One part must carry the pump, valve and circuit board of a suction tool, 1,500 a year. Heights run from two 7 mm wide ledges with M2.5 threads at x -16 and 14.5. The pump lies along x at height 28.5. Its lugs, at x 14.5, y ±18.1, hold grommets 4.5 mm thick with 4 mm bores; its head is 27 mm across, and its 24.4 mm motor, in 2 mm foam, runs back from x 1.5. A clamp screws down at x -18.5, y ±18, height 27. The valve hangs at height 12.5 by M2 screws at y -11.5, x -15.65 and -8.5. The board stands at y 16.2, with screws at height 15.5, x -8 and 2, and 1.7 mm holes at x -12.9, height 23.5 and x 6.9, height 15.5. A 7 mm square elbow rises on the axis to height 13. Housing walls stand at y ±22.9. The motor shakes at 92 Hz and stalls at 12 mN·m.

Three units on different sides of the elbow would need several brackets, so one moulding in PA6-GF30 holds them all. The volume pays for a mould with a single slide, which forms the board's seat.

- A 2 mm deck carries the valve beneath it, with an 11 mm window for the elbow. The mould parts at this deck.
- Ribs 1.5 mm thick form a saddle of 13.6 mm radius. This leaves 1.4 mm for the 2 mm foam, a 30 % squeeze. Round the pump's head the radius is 14.5 mm, so it touches nothing.
- Spigots on two front posts enter the grommets. They are 4.2 mm high, so the screw heads stop on them and squeeze the rubber by 0.3 mm in all, however hard they are driven.
- Hollow feet have 1.5 mm floors and cheeks astride the ledges, which keep the cradle square while it is screwed down.
- Two pegs place the board. The thick posts are cored to keep their walls even.

The model, in build123d:

```python
"""Cradle. A tray on two feet. The pump's lugs sit on its front posts, which fix the pump's place and its roll; the motor rests in the saddle.

The tool's Z runs downward here, and the ledges lie at Z = 55.5: a height above them is 55.5 less Z.
"""

from math import radians, tan
from build123d import *

LEAD_IN = 0.3
PUMP_X, PUMP_Z = 1.5, 27
LUG_U = 13
LUG_Y = 18.1
MOTOR_LONG = 30.8
PEG_D = 1.5
TAPPING_PILOT_D = 1.75
TAPPING_DEEP = 8.5
DRAFT = 1
ROOT_R = 0.3
VALVE_SCREWS = [(-15.65, -11.5), (-8.5, -11.5)]
ELBOW_WINDOW = 11
CRADLE_X = -18.5
CRADLE_WALL = 1.5
CRADLE_TOP_Z = 29.6
DECK_X, DECK_HALF, DECK_Z, DECK_T = (-25.2, 20.5), 15.9, 43, 2
SADDLE_R, PUMP_ROOM_R, RIB_PITCH, RIB_HALF = 13.6, 14.5, 5.7, 15
PILLAR_Z, PILLAR_Y, PILLAR_D, PILLAR_CORE = 28.5, 18, 5.4, (2.6, 5)  # for the clamp
POST_D, POST_CORE = 7.6, (4.4, 8)  # for the pump's lugs
GROMMET_BORE = 4
GROMMET_H = 4.5
GROMMET_SQUEEZE = 0.15
LEDGE_Z = 55.5
LEDGE_HALF = 3.5
FOOT_X = (-16, 14.5)
FOOT_LONG = 10
FOOT_HALF = 5.1
BOARD_AT = (-3, 38)
BOARD_WIDE = 24
BOARD_Y = 16.2
BOARD_SCREWS, BOARD_BOSS_D, BOARD_PILOT_DEEP = [(-8, 40), (2, 40)], 4.4, 6
BOARD_PEGS, BOARD_PEG_H = [(-12.9, 32), (6.9, 40)], 2
UP = (Align.CENTER, Align.CENTER, Align.MIN)
DOWN = (Align.CENTER, Align.CENTER, Align.MAX)


def level(z):
    return Plane.XY.offset(z)


PILOT_R = (TAPPING_PILOT_D / 2 + 0.045, TAPPING_PILOT_D / 2 - 0.045)  # a cored pilot hole at its mouth and its floor
FOOT_SCREWS = [(x, 0) for x in FOOT_X]
PILLARS = [(CRADLE_X, s * PILLAR_Y) for s in (1, -1)]
POSTS = [(PUMP_X + LUG_U, s * LUG_Y) for s in (1, -1)]
POST_SEAT_Z, POST_TOP_Z = (PUMP_Z + s * (GROMMET_H / 2 - GROMMET_SQUEEZE) for s in (1, -1))


def edges_at(builder, z):
    """The edges that lie flat at a height."""
    return builder.edges().filter_by(lambda e: all(abs((e @ t).Z - z) < 1e-4 for t in (0, 0.4, 1)))


def board_seat():
    """The plane that the board lies on; its X is the tool's, and its Y runs against the tool's Z."""
    return Plane((0, BOARD_Y, 0), x_dir=(1, 0, 0), z_dir=(0, 1, 0))


deck, floor, lean, front = DECK_Z - DECK_T, LEDGE_Z - CRADLE_WALL, tan(radians(DRAFT)), POSTS[0][0]
with BuildPart() as cradle:
    with BuildSketch(level(DECK_Z)):
        with Locations((sum(DECK_X) / 2, 0)):
            RectangleRounded(DECK_X[1] - DECK_X[0], 2 * DECK_HALF + 0.2, 1.5)
        for (x, y), d in ((PILLARS[0], PILLAR_D), (POSTS[0], POST_D)):
            SlotCenterPoint((x, 0), (x, y), d + 0.4)
    extrude(amount=-DECK_T, taper=DRAFT)
    with BuildSketch(level(DECK_Z)):
        RectangleRounded(ELBOW_WINDOW, ELBOW_WINDOW, 1.5)
    extrude(amount=-DECK_T, mode=Mode.SUBTRACT)
    ribs = [((CRADLE_X + k * RIB_PITCH, 0), CRADLE_WALL, 2 * (RIB_HALF if k else PILLAR_Y)) for k in (-1, 0, 1)] + [((front, 0), CRADLE_WALL, 2 * LUG_Y)]
    walls = [(((CRADLE_X + front) / 2, s * (DECK_HALF - CRADLE_WALL / 2)), front - CRADLE_X, CRADLE_WALL) for s in (1, -1)]
    for at, long, wide in ribs + walls:
        with BuildSketch(level(deck)), Locations(at):
            Rectangle(long, wide)
        extrude(amount=CRADLE_TOP_Z - deck, taper=DRAFT / 2)
    for places, d, top in ((PILLARS, PILLAR_D, PILLAR_Z), (POSTS, POST_D, POST_SEAT_Z)):
        with BuildSketch(level(deck)), Locations(places):
            Circle(d / 2)
        extrude(amount=top - deck, taper=DRAFT)
    with Locations(level(POST_SEAT_Z)), Locations(POSTS):  # spigots for the grommets; the screws' heads stop on them
        Cone(GROMMET_BORE / 2 - 0.04, GROMMET_BORE / 2, POST_SEAT_Z - POST_TOP_Z, align=DOWN)
    chamfer(edges_at(cradle, POST_TOP_Z), LEAD_IN)
    with Locations((BOARD_AT[0], BOARD_Y, CRADLE_TOP_Z)):  # the board's seat, its bosses and its pegs
        Box(BOARD_WIDE - 1, 1, DECK_Z - CRADLE_TOP_Z, align=(Align.CENTER, Align.MAX, Align.MIN))
    for x, z in BOARD_SCREWS:
        with BuildSketch(level(deck)), Locations((x, DECK_HALF - BOARD_PILOT_DEEP / 2 - 1)):
            RectangleRounded(BOARD_BOSS_D, BOARD_PILOT_DEEP + 0.5, 0.5)
        extrude(amount=z - BOARD_BOSS_D / 2 - deck, taper=DRAFT)
    with Locations(board_seat()), Locations([(x, -z) for x, z in BOARD_PEGS]):
        Cylinder(PEG_D / 2, BOARD_PEG_H, align=UP)
    chamfer(cradle.edges().filter_by(GeomType.CIRCLE).filter_by(lambda e: abs(e.radius - PEG_D / 2) < 0.01).group_by(Axis.Y)[-1], LEAD_IN)
    with Locations(Plane.YZ.offset(CRADLE_X + RIB_PITCH + CRADLE_WALL)), Locations((0, PUMP_Z)):  # saddle behind, room in front
        Cylinder(SADDLE_R, MOTOR_LONG, align=DOWN, mode=Mode.SUBTRACT)
        Cylinder(PUMP_ROOM_R, DECK_X[1] - DECK_X[0], align=UP, mode=Mode.SUBTRACT)
    for at in FOOT_SCREWS:  # hollow feet, with cheeks astride the base's ledge
        with BuildSketch(level(DECK_Z)), Locations(at):
            RectangleRounded(FOOT_LONG, 2 * FOOT_HALF, 2)
        extrude(amount=LEDGE_Z - DECK_Z, taper=DRAFT / 2)
        fillet(cradle.edges(Select.LAST).group_by(Axis.Z)[0], 2 * ROOT_R)
        with BuildSketch(level(floor)), Locations(at):
            RectangleRounded(FOOT_LONG - 2 * CRADLE_WALL - 0.2, 2 * (FOOT_HALF - CRADLE_WALL - 0.1), 1)
        extrude(amount=PUMP_Z + SADDLE_R - 2 - floor, taper=-DRAFT / 2, mode=Mode.SUBTRACT)
        with Locations((*at, LEDGE_Z)), GridLocations(1, 2 * LEDGE_HALF + 1.4, 1, 2):
            Box(FOOT_LONG / 2, 1.2, 1.5, align=UP)
    fillet(edges_at(cradle, floor), ROOT_R)
    with Locations(level(floor)), Locations(FOOT_SCREWS):
        Cylinder(1.45, CRADLE_WALL, align=UP, mode=Mode.SUBTRACT)
    with Locations(level(deck)), Locations(VALVE_SCREWS):
        Cylinder(1.2, DECK_T, align=UP, mode=Mode.SUBTRACT)
    with Locations(board_seat()), Locations([(x, -z) for x, z in BOARD_SCREWS]):
        Cone(*PILOT_R[::-1], BOARD_PILOT_DEEP, align=DOWN, mode=Mode.SUBTRACT)
    for places, top, (d, deep) in ((PILLARS, PILLAR_Z, PILLAR_CORE), (POSTS, POST_TOP_Z, POST_CORE)):
        with Locations(level(top)), Locations(places):
            Cone(*PILOT_R, TAPPING_DEEP, align=UP, mode=Mode.SUBTRACT)
        with Locations(level(DECK_Z)), Locations(places):  # cored from below
            Cone(d / 2 - deep * lean, d / 2, deep, align=DOWN, mode=Mode.SUBTRACT)

result = cradle.part
```
